Printed face of a lab heater's control panel; 1,500 a year.
- Datum: x from the panel's middle, y up its slope, height from the floor of a recess 0.85 mm deep.
- The recess follows these corners with 0.3 mm to spare (x, y, radius): (−123.5, 7, 6), (123.5, 7, 6), (114.5, 72, 6), (44.5, 72, 6), (44.5, 27.5, 3.5), (−121.5, 27.5, 6).
- A clear adhesive-backed film, 0.25 thick, lies under this part and holds it. It is cut away 20 mm square round each key. Within that, the recess floor has a 14 mm square hole, centred on the key.
- Four key stems, 3 mm across, at x 58 and 81, y 21.5 and 50.5. Their tips stand at 0.8 and travel 0.35. Nothing may hold them down at rest.
- Display view: 61 × 15 at (−36.5, 17.5).
- Switch bush, 12 mm, at (103, 21.5), under a 14 mm square flange.
- Splashes, 70% ethanol, gloved fingers; 6 N at most per key.

The keys must be sealed yet move, so one polyester film runs over them without a break. PET stands ethanol and flexing; 0.254 mm is stiff enough to lie flat and thin enough to give under a finger.

Each key is a pillow embossed hot, 12 mm square on top and 0.8 mm high, with 45 degree walls. The raised shape shows a gloved finger where to press. It also lifts the film's underside to 1.05 mm, which leaves 0.25 mm above the stem, so the film can't hold a key down. The pillow's foot is 13.6 mm square, leaving a flat strip of 3.2 mm to flex inside each cut-away square. All but 0.2 mm of that strip lies over the recess floor, so it can sink only 0.25 mm. A full press takes 0.25 + 0.35 = 0.6 mm, so the pillow's top must dent by at least 0.35 mm. Whether 6 N is enough for that is still to be measured on embossed samples, over the real floor and switches; if it isn't, this film must be thinner.

The display's field is cut right out, because the clear film beneath already closes it. The switch hole is 12.4 mm, and the switch's flange covers its edge. The outline is trimmed after forming, so the pillows and edge stay in register.

The model, in FreeCAD:

```python
"""Overlay. z = 0 is the flat film's underside, 0.254 mm above the recess floor."""

import math

import FreeCAD as App
import Part
from FreeCAD import Vector

OVERLAY = [(-123.5, 7, 6), (123.5, 7, 6), (114.5, 72, 6), (44.5, 72, 6), (44.5, 27.5, 3.5), (-121.5, 27.5, 6)]  # with corner radii
FILM = 0.254
KEYPAD_AT, KEY_PITCH = (69.5, 36), (23, 29)
KEY = 12
KEY_R = 2.5
KEY_H = 0.8
WINDOW_AT, WINDOW, WINDOW_R = (-36.5, 17.5), (61, 15), 2.5
SWITCH_AT = (103, 21.5)
SWITCH_HOLE = 12.4


def grid(pitch, at=(0, 0)):
    """The four corners of a rectangle."""
    return [(at[0] + i * pitch[0] / 2, at[1] + j * pitch[1] / 2) for j in (1, -1) for i in (-1, 1)]


KEYS = grid(KEY_PITCH, KEYPAD_AT)  # plus, start, minus, stop


def rounded_polygon(corners, z=0):
    """A closed wire through (x, y, radius) corners."""
    points = [Vector(x, y, z) for x, y, radius in corners]
    arcs = []
    for i, (x, y, radius) in enumerate(corners):
        corner = points[i]
        to_last = (points[i - 1] - corner).normalize()
        to_next = (points[(i + 1) % len(points)] - corner).normalize()
        half = to_last.getAngle(to_next) / 2
        inward = (to_last + to_next).normalize()
        setback = radius / math.tan(half)
        arcs.append((
            corner + to_last * setback,
            corner + inward * (radius / math.sin(half) - radius),
            corner + to_next * setback,
        ))
    edges = []
    for i, (start, middle, end) in enumerate(arcs):
        edges.append(Part.Arc(start, middle, end).toShape())
        edges.append(Part.LineSegment(end, arcs[(i + 1) % len(arcs)][0]).toShape())
    return Part.Wire(edges)


def rounded_rectangle(at, length, width, radius, z=0):
    x, y = at
    return rounded_polygon([
        (x - length / 2, y - width / 2, radius),
        (x + length / 2, y - width / 2, radius),
        (x + length / 2, y + width / 2, radius),
        (x - length / 2, y + width / 2, radius),
    ], z)


def key_pillows():
    pillows = []
    for at in KEYS:
        # 45 degree sides: the foot is KEY_H wider all round
        foot = rounded_rectangle(at, KEY + 2 * KEY_H, KEY + 2 * KEY_H, KEY_R + KEY_H)
        top = rounded_rectangle(at, KEY, KEY, KEY_R, KEY_H)
        pillows.append(Part.makeLoft([foot, top], True, True))
    return pillows


film = Part.Face(rounded_polygon(OVERLAY)).extrude(Vector(0, 0, FILM))
window = Part.Face(rounded_rectangle(WINDOW_AT, *WINDOW, WINDOW_R)).extrude(Vector(0, 0, FILM))
switch_hole = Part.makeCylinder(SWITCH_HOLE / 2, FILM, Vector(*SWITCH_AT, 0))
overlay = film.cut([window, switch_hole])

pillows = key_pillows()
overlay = overlay.fuse([pillow.translated(Vector(0, 0, FILM)) for pillow in pillows]).removeSplitter()
overlay = overlay.cut(pillows)

result = overlay
Part.show(result)
```
